Under an indoor delivery robot, each drive wheel needs a fixed guard that keeps feet and cables off it and bridges the wheel's notch in the chassis plate. Measure from the wheel's centre and the floor.

- Tyre: 172 mm across, 48 wide, moving 12 mm up and down.
- Chassis plate: underside at 121 mm. The notch is 178 long and runs out to the plate's edge, 38 outboard.
- Inboard, a separate flat plate closes the guard, 105 to 108 mm from the centre.
- Swing arm: 35 wide, 25 high, centred 54 inboard. It pivots 140 ahead, 91.5 above the floor, and swings 5 degrees each way. It is lifted in from below, already assembled.
- A 5 mm cable leaves rearwards, 42 inboard and 54 up.
- Room: 43 outboard, 115 ahead, 150 behind, and 35 mm clear of the floor.

It takes knocks but no wheel load. We need 600 a year, for left and right wheels.

The guard has to surround a moving wheel on three sides and still let an assembled arm in from below. I fold it from 3 mm S235 as a U, 200 mm long, 144 deep and 77 high, with its open side inboard where the flat plate closes it. Laser cutting and two bends need no special tool.

The outer wall clears the tyre by 9 mm and the end walls by about 10 mm. The U is longer than the 178 mm notch, so it laps the chassis plate by 11 mm at each end.

Both end walls have a notch 40 mm wide and 66 high, open at the bottom. In front it leaves the arm 2.5 mm on each side and about 2 mm above at full upward swing. Behind, it passes the cable. Because the two ends are alike, the same piece turned round fits the other wheel. It is tumbled, then powder coated after welding.

The part in FreeCAD (millimetres):

```python
"""Drive carrier. Its origin lies on the outer wall's outer face, at the lower edge, abreast of the wheel's centre:
36 mm outboard of that centre and 44 mm above the floor. x points outboard and z up.
FRAME_X, CARRIER_X and CARRIER_IN are measured from the robot's middle, 154 mm inboard of the wheel's centre."""

import FreeCAD as App
import Part
from FreeCAD import Vector

SKIRT_Z = 125
CHASSIS_T = 4
CHASSIS_Z = SKIRT_Z - CHASSIS_T
FRAME_X = 100
CARRIER_X, CARRIER_IN, CARRIER_HALF, CARRIER_Z, CARRIER_T = 190, 46, 100, 44, 3
ARM_WAY = (40, 66)  # arm and release cable pass the carrier's flanges in notches, open below so that they can be lifted in


def block(inset, radius):
    """The carrier's full block, set in at the outer wall and both flanges, with its two outboard upright edges rounded."""
    half, height = CARRIER_HALF - inset, CHASSIS_Z - CARRIER_Z
    box = Part.makeBox(depth - inset, 2 * half, height, Vector(-depth, -half, 0))
    bends = [e for e in box.Edges
             if abs(e.CenterOfMass.x + inset) < 1e-6 and abs(e.CenterOfMass.z - height / 2) < 1e-6]
    return box.makeFillet(radius, bends)


depth = CARRIER_X - CARRIER_IN
part = block(0, 2 * CARRIER_T).cut(block(CARRIER_T, CARRIER_T))

notch = Part.makeBox(ARM_WAY[0], 2 * CARRIER_HALF, 2 * ARM_WAY[1],
                     Vector(FRAME_X - CARRIER_X - ARM_WAY[0] / 2, -CARRIER_HALF, -ARM_WAY[1]))
notch = notch.makeFillet(3, [e for e in notch.Edges if abs(e.CenterOfMass.y) < 1e-6])

result = part.cut(notch).removeSplitter()
Part.show(result)
```
